A small hydraulic damper brakes a prosthetic knee, and its piston has to be linked to the eye at the knee. Heights count from the piston's upper face with the damper fully out. The aluminium piston has a blind M6 × 0.75 thread, 8.6 mm long in a hole 9.8 mm deep. The eye's lower face is at 51.2 mm, its M5 hole has a 6.1 mm mouth up to 55.9 mm and ends in a flat floor at 64.6 mm, and its pin is at 76.2 mm. Between them are a 6 mm bush from 4.5 to 10.5 mm, then a lip seal and a wiper up to 19 mm. The damper's other pivot is 76 mm below the datum. The stroke is 28.7 mm. Thrust reaches 6.8 kN when the relief valve opens; the pull is smaller. Oil is on one side, damp air on the other; 1,500 a year.

Thrust is the main load, so I keep it off the threads. A 9.5 mm collar bears flat on the piston: 6,840 N on 42.6 mm² is 161 MPa. At the other end a 4 mm point stands on the floor of the eye's hole, 650 MPa from the thrust alone, so rod and eye are both hardened. The threads only clamp and take the pull.

The rod is 5.96 mm thick, to run in the bush. For buckling I treat the lower 83 mm, up to the bush, as stiff and the 69 mm beyond as free between pinned ends: tan(kL) = −ka gives about 10 kN, 1.5 times the thrust.

It is turned from bright stainless 420 bar of the collar's size, hardened, ground, and chromed where the seals run. A 30° cone leads down to the M5 thread, so that the seals slide on uncut. A 0.6 mm radius relieves the corner at the collar.

The model, in build123d:

```python
"""Piston rod. Its collar bears flat on the piston (161 MPa at 6.8 kN), and its point on the floor of the hardened eye's hole (650 MPa); its cone only leads the seals on.
Piston and eye are tightened against each other at 4 N m, with thread locker.
Heights count from the damper's other pivot, 76 mm below the piston's upper face."""

import math
from build123d import *

def tan(degrees):
    return math.tan(math.radians(degrees))


RUN = 0.04  # on the diameter of a running fit, off the shaft
UPPER_PIN = (22, 5)
PIVOT = (3, -146)
DAMPER_LENGTH = math.dist(UPPER_PIN, PIVOT)
ROD_D, ROD_THREAD, ROD_THREAD_LENGTH, ROD_CONE, ROD_PILOT, ROD_POINT_D, ROD_POINT, ROD_CENTRE_D = 6, 5, 9.5, 30, 1.5, 4, 2.4, 1.6
STUD_THREAD = 6
STUD_LENGTH = 7.5
ROD_COLLAR_D = 9.5
ROD_COLLAR = 2
PISTON_TOP = 76
EYE_REACH = 25
ROD_FOOT, ROD_SHOULDER = PISTON_TOP + ROD_COLLAR, DAMPER_LENGTH - EYE_REACH + ROD_PILOT


def outline(points, plane=Plane.XY, corners=None):
    """A closed outline. (u, v, r) is reached by an arc, counterclockwise if r is positive; corners: {place in the list: radius}."""
    edges = []
    for a, b in zip(points, points[1:] + points[:1]):
        start, end = Vector(*a[:2]), Vector(*b[:2])
        if len(b) > 2:
            chord = end - start
            rise = math.copysign(abs(b[2]) - math.sqrt(max(b[2] ** 2 - chord.length**2 / 4, 0)), b[2])
            edges.append(Edge.make_three_point_arc(start, (start + end) / 2 + Vector(chord.Y, -chord.X).normalized() * rise, end))
        else:
            edges.append(Edge.make_line(start, end))
    if sum(a[0] * b[1] - b[0] * a[1] for a, b in zip(points, points[1:] + points[:1])) < 0:
        edges = [Edge.make_line(e @ 1, e @ 0) if e.geom_type == GeomType.LINE else Edge.make_three_point_arc(e @ 1, e @ 0.5, e @ 0) for e in reversed(edges)]
    face = Face(Wire(edges))
    for k, radius in (corners or {}).items():
        face = face.fillet_2d(radius, [min(face.vertices(), key=lambda v: math.dist((v.X, v.Y), points[k][:2]))])
    return plane * face


def half_section(points):
    """What is revolved about z: (radius, height) round the section."""
    return outline(points, Plane.XZ)


def groove(r, d, middle, width):
    """A groove in a face of radius r, upward; here the relief at the end of the M6 thread."""
    return [(r, middle - width / 2), (d / 2, middle - width / 2), (d / 2, middle + width / 2), (r, middle + width / 2)]


ROD_R = (ROD_D - RUN) / 2
ROD_TAPER, ROD_TIP = (ROD_R - ROD_THREAD / 2) / tan(ROD_CONE / 2), ROD_SHOULDER + ROD_THREAD_LENGTH + ROD_POINT
STUD_END, STUD_RELIEF = PISTON_TOP - STUD_LENGTH, 1.1
ROD = [(0, STUD_END), (STUD_THREAD / 2 - 0.5, STUD_END), (STUD_THREAD / 2, STUD_END + 0.5), *groove(STUD_THREAD / 2, STUD_THREAD - 1, PISTON_TOP - STUD_RELIEF / 2, STUD_RELIEF)[:3],
       (ROD_COLLAR_D / 2, PISTON_TOP), (ROD_COLLAR_D / 2, ROD_FOOT), (ROD_R + 0.6, ROD_FOOT), (ROD_R, ROD_FOOT + 0.6, -0.6), (ROD_R, ROD_SHOULDER), (ROD_THREAD / 2, ROD_SHOULDER + ROD_TAPER),
       (ROD_THREAD / 2, ROD_TIP - ROD_POINT), (ROD_POINT_D / 2, ROD_TIP - ROD_POINT + 0.5), (ROD_POINT_D / 2, ROD_TIP), (ROD_CENTRE_D / 2, ROD_TIP), (0, ROD_TIP - ROD_CENTRE_D / 2 / tan(30))]

with BuildPart() as rod:
    revolve(half_section(ROD), Axis.Z)

result = rod.part
```
